- Joins a robot's wheel to its axle. A wheel must come off with one hand tool.
- Datum: the axle's shoulder, z outward along the axle; mm.
- Axle end: 9.98 across, 24 long, with a flat 4.5 from the axis between z 3 and 9.
- Wheel body: bore 16, from z 12 to 54. Nine M3 screws on a 27 radius come through it from the inner side; six end at z 57, three at z 60. A 3 mm peg, 1.5 high, stands on its outer face at radius 16, midway between two screws (20 degrees from each).
- Loads: 720 N across the axle at z 43.5 when the robot drops off a kerb; 1.2 N m of drive at peak.
- The axle runs 52 above the floor; keep 20 free under the hub.
- Wet, gritty ground.
- 400 a year, four to a robot.

A sleeve through the wheel and a flange outside it are both round, so the hub is turned from 6061-T6 bar and anodised.

The sleeve is 15.9 mm across. Its bore is reamed to 10 mm for 25 mm, just past the axle's end, and drilled on to 50 mm to save weight. Beyond the axle the sleeve carries the load alone: 720 × 19.5/333 = 42 MPa, so it can afford the hollow. The outer end stays closed and keeps grit off the axle.

The flange is 62 mm across, which clears the floor by 21 mm and leaves 2.5 mm of metal outside the M3 threads. It is 3 mm thick, six turns of thread for each screw, so the wheel needs no nuts. A hole of 3.2 mm clears the peg.

One M4 screw at z 6 bears on the axle's flat. It drives the wheel and holds it on, and it sits inboard of the wheel body, where a key reaches it.

CAD program (FreeCAD, mm):

```python
"""Hub. z = 0 is the end that stops on the axle's shoulder."""

import math
import FreeCAD as App
import Part
from FreeCAD import Vector

LEAD_IN = 0.4
ROLLERS = 9
ROW_W = 21
BOLT_R = 27
PEG_R = 16
PEG_HOLE = 3.2
HUB_D = 16
HUB_NECK = 12
HUB_FLANGE_D = 62
HUB_FLANGE_T = 3
HUB_SCREW_AT = 6
HUB_BORE_DEPTH, HUB_HOLLOW, HUB_PLAY, HUB_RECESS_D, HUB_RECESS = 25, 50, 0.1, 44, 1
HUB_L = HUB_NECK + 2 * ROW_W + HUB_FLANGE_T
AXLE_END_D = 10
UP = Vector(0, 0, 1)
DOWN = Vector(0, 0, -1)


def polar(radius, degrees):
    return radius * math.cos(math.radians(degrees)), radius * math.sin(math.radians(degrees))


def hole(d, depth, start, way):
    return Part.makeCylinder(d / 2, depth, start, way)


def lead_in(d, start, way):
    return Part.makeCone(d / 2 + LEAD_IN, d / 2 - 0.5, LEAD_IN + 0.5, start, way)


def reamed(d, depth, drilled, start, way):
    """A blind reamed hole, with its lead-in and the drilled hole under it."""
    return [
        hole(d, depth, start, way),
        hole(round(d - 0.2, 1), drilled, start, way),
        lead_in(d, start, way),
    ]


hub = Part.makeCylinder((HUB_D - HUB_PLAY) / 2, HUB_L)
flange = Part.makeCylinder(HUB_FLANGE_D / 2, HUB_FLANGE_T, Vector(0, 0, HUB_L), DOWN)
hub = hub.fuse(flange).removeSplitter()
ends = [e for e in hub.Edges
        if abs(e.CenterOfMass.z) < 1e-3 or abs(e.CenterOfMass.z - HUB_L) < 1e-3]
hub = hub.makeChamfer(0.5, ends)

holes = reamed(AXLE_END_D, HUB_BORE_DEPTH, HUB_HOLLOW, Vector(0, 0, 0), UP)  # H7
holes.append(hole(4, HUB_D / 2, Vector(HUB_D / 2, 0, HUB_SCREW_AT), Vector(-1, 0, 0)))
holes.append(hole(HUB_RECESS_D, HUB_RECESS, Vector(0, 0, HUB_L), DOWN))
for i in range(ROLLERS):
    x, y = polar(BOLT_R, i * 360 / ROLLERS)
    holes.append(hole(3, HUB_FLANGE_T, Vector(x, y, HUB_L), DOWN))
x, y = polar(PEG_R, 180 / ROLLERS)
holes.append(hole(PEG_HOLE, HUB_FLANGE_T, Vector(x, y, HUB_L), DOWN))

for tool in holes:
    hub = hub.cut(tool)

result = hub.removeSplitter()
Part.show(result)
```
